- Closes an opening in a robot arm's cast wall and carries the fitting by which the cable harness passes through.
- The opening is 84 x 110 mm with 30 mm corners. Round it is a flat pad, 116 x 142 with 12 mm corners, with M6 threads at ±46 by ±59 from the middle.
- The fitting sits in the middle: thread M63 x 1.5, 15 mm long below its collar; its lock nut is 10 mm thick and 70 across flats.
- It must come off so that cable plugs can pass.
- Load: the tug of a moving hose. Oil mist and chips outside.
- 600 a year.

A flat plate is enough here, so it is laser cut from DC01 sheet and painted, with no bends and no tooling.

The fitting's thread limits the thickness: 15 mm less the 10 mm nut leaves 5. Sheet of 3.04 mm fits under that and stays flat between its screws. The outline follows the pad, which gives a 16 mm wide seat on all four sides of the opening.

The middle hole is 63.5 mm, a quarter of a millimetre clear all round the M63 thread. The plate is still 26 mm wide beside it at the narrowest place. Four 6.6 mm holes take the M6 screws. With those out, the plate comes away together with its fitting, and the whole opening is free for the plugs.

CAD program (build123d, mm):

```python
"""Window cover."""

from build123d import *

CLEARANCE = {3: 3.4, 4: 4.5, 5: 5.5, 6: 6.6, 8: 9, 10: 11, 12: 13.5, 16: 17.5, 20: 22}


def corners(x, y):
    return [(x, y), (-x, y), (-x, -y), (x, -y)]


WINDOW_COVER, WINDOW_COVER_T, WINDOW_SCREWS = (116, 142, 12), 3.04, corners(46, 59)
GLAND_D = 63


def window_cover_outline():
    with BuildSketch() as shape:
        RectangleRounded(*WINDOW_COVER)
        Circle(GLAND_D / 2 + 0.25, mode=Mode.SUBTRACT)
        with Locations(*WINDOW_SCREWS):
            Circle(CLEARANCE[6] / 2, mode=Mode.SUBTRACT)
    return shape.sketch


with BuildPart() as cover:
    extrude(window_cover_outline(), WINDOW_COVER_T)

result = cover.part
```
